This bracket ties one lift belt to the front flange of a tape robot's tray. Take the plane on which the belt bears as x = 0, the flange's outer face as y = 0 and the tray's underside as z = 0. The flange is 12 mm high and has 3 mm rivets at x = 8 and 18, z = 7. The upright belt, 7.9 mm wide and 1.1 mm thick, has its middle 18.5 mm out from the flange, on the rivets' side of its plane. A clamp plate 12 mm wide and 9 mm high, tapped M3, is drawn against it by a screw at z = 8. The robot weighs at most 25 N loaded; if two of its four belts go slack, this one pulls 12.5 N upward. Nothing may hang below the tray. 3,000 a year, indoors.

An angle does the whole job: one leg flat on the flange, the other standing out as the belt's bearing face. I laser-cut it from 1.2 mm galvanised sheet and fold it once, with an inside radius of 1.2 mm.

The standing leg reaches 25.5 mm from the flange, 1 mm past the clamp plate. Both legs run from z = 1 to 12.8, so they back the plate's full height and stay above the tray's underside. The belt pulls in the plane of the standing leg, its stiff direction: 12.5 N x 18.5 mm = 231 N mm on a section 11.8 x 1.2 mm is about 8 MPa.

The foot ends 5 mm past the outer rivet. The rivet holes are 3.1 mm and the screw's hole is 3.4 mm, plain, because the thread is in the clamp plate.

The part in OpenSCAD (millimetres):

```openscad
// Front anchor. The belt's plane is x = 84 here and the flange's outer face y = -66, with the belt out toward -y; z = 0 is the tray's underside.

$fn = 96;

M3_CLEAR = 3.4;
RIVET_HOLE = 3.1;
SHEET = 1.2;
FLANGE = 12;
SETBACK = 2 * SHEET; // every bend has an inside radius of one thickness
FRONT = -66;
FLANGE_HOLE_Z = 7;
FRONT_CLAMP = [84, -84.5, 8];
TAB_NOSE = 7;
ANCHOR_RIVET_XS = [92, 102];

corner = FRONT_CLAMP[0] - SHEET;
heights = [1, FLANGE + 0.8];
eps = 0.1;

function arc(centre, r, from, to, steps = $fn / 4) =
    [for (i = [0 : steps])
        let (a = from + (to - from) * i / steps)
        centre + r * [cos(a), sin(a)]];

// The tab, the bend and the flange, seen from above
module strip() {
    bend = [corner + SETBACK, FRONT - SETBACK];
    tab_end = FRONT_CLAMP[1] - TAB_NOSE;
    flange_end = ANCHOR_RIVET_XS[1] + 5;

    polygon(concat(
        [[corner, tab_end]],
        arc(bend, SETBACK, 180, 90),
        [[flange_end, FRONT], [flange_end, FRONT - SHEET]],
        arc(bend, SETBACK - SHEET, 90, 180),
        [[FRONT_CLAMP[0], tab_end]]
    ));
}

module anchor() {
    difference() {
        translate([0, 0, heights[0]])
            linear_extrude(height = heights[1] - heights[0])
                strip();

        // Rivet holes in the flange
        for (x = ANCHOR_RIVET_XS)
            translate([x, FRONT + eps, FLANGE_HOLE_Z])
                rotate([90, 0, 0])
                    cylinder(d = RIVET_HOLE, h = SHEET + 2 * eps);

        // Clamp screw hole in the tab
        translate([corner - eps, FRONT_CLAMP[1], FRONT_CLAMP[2]])
            rotate([0, 90, 0])
                cylinder(d = M3_CLEAR, h = SHEET + 2 * eps);
    }
}

anchor();
```
